- A small dark roof window for a 1:87 farmhouse; it should stand up clearly from the shingles.
- The roof panel is HIPS, 1.3 mm thick, and up to 1.55 mm over the shingles.
- Its opening is 5.6 mm wide and 7.5 mm long at the underside and narrows outward by 1 degree a side.
- The skylight goes in from below, before the panel is fitted.
- A clear pane, 6 x 10 x 0.2 mm, lies against its back.
- The roof ridge is 9 mm up the slope from the opening's centre.
- A finger on the roof may land on it and push it inward with 10 N.
- Indoors, unpainted, 10,000 a year.

Going in from below, the skylight needs a flange to stop it. That means a finger pushes it off its seat, and only the cement resists. The flange is 8.2 x 10.1 mm, so about 41 mm² lies on the panel. Ten newtons over that is 0.24 MPa, little for a solvent weld between polystyrene pieces.

So the piece is HIPS, injection moulded in near black. The body is 5.36 x 7.26 mm, 0.12 mm clear a side. It rises 2.5 mm from the underside and stands about 1 mm above the shingles.

The rim is 0.9 mm wide, and one 0.8 mm bar divides the light in two. Both lights narrow outward by 1 degree, so they are cored from the back. The top edges have a small radius. The gate is on the flange, under the roof.

The part in OpenSCAD (millimetres):

```openscad
// Skylight.

$fn = 96;
eps = 0.01;

play = 0.12;
draft = 1;
window_corner = 0.8;
bar = 0.8;
flange = 0.9;
flange_lap = 1.3;
skylight = [5.6, 7.5];
skylight_height = 2.5;
skylight_stile = 0.9;

// A rectangular block that narrows upward from its size at Z = 0.
// Its drafted sides run on past both ends by "over".
module drafted(size, height, over = 0) {
    bottom = [for (s = size) s + 2 * over * tan(draft)];
    top = [for (s = size) s - 2 * (height + over) * tan(draft)];
    translate([0, 0, -over])
        linear_extrude(height + 2 * over, scale = [top.x / bottom.x, top.y / bottom.y])
            square(bottom, center = true);
}

// A rectangular block that hangs from Z = 0 and narrows downward: here, the flange.
module sunk(size, depth) {
    mirror([0, 0, 1]) drafted(size, depth);
}

// A drafted round post with a rounded top edge: one corner of the insert.
module post(height, corner) {
    r = corner / 3;
    steps = 16;
    // centre of the top rounding, tangent to the drafted side and the top
    x = corner - (height - r) * tan(draft) - r / cos(draft);
    z = height - r;
    rotate_extrude()
        polygon([
            [0, -eps],
            [corner, -eps],
            [corner, 0],
            for (i = [0 : steps])
                let (a = draft + (90 - draft) * i / steps)
                [x + r * cos(a), z + r * sin(a)],
            [0, height]
        ]);
}

// An insert that enters its opening from behind. Its flange bears on the panel's back at Z = 0.
module frame(opening, height, corner) {
    sunk([for (s = opening) s + 2 * flange_lap], flange);
    hull()
        for (x = [-1, 1], y = [-1, 1])
            translate([
                x * (opening.x / 2 - play - corner),
                y * (opening.y / 2 - play - corner),
                0
            ])
                post(height, corner);
}

across = skylight.x - 2 * (play + skylight_stile);
tall = skylight.y - 2 * (play + skylight_stile);
pane = (across - bar) / 2;

module panes() {
    for (side = [-1, 1])
        translate([side * (bar + pane) / 2, 0, -flange])
            drafted([pane, tall], flange + skylight_height, eps);
}

difference() {
    frame(skylight, skylight_height, window_corner / 2);
    panes();
}
```
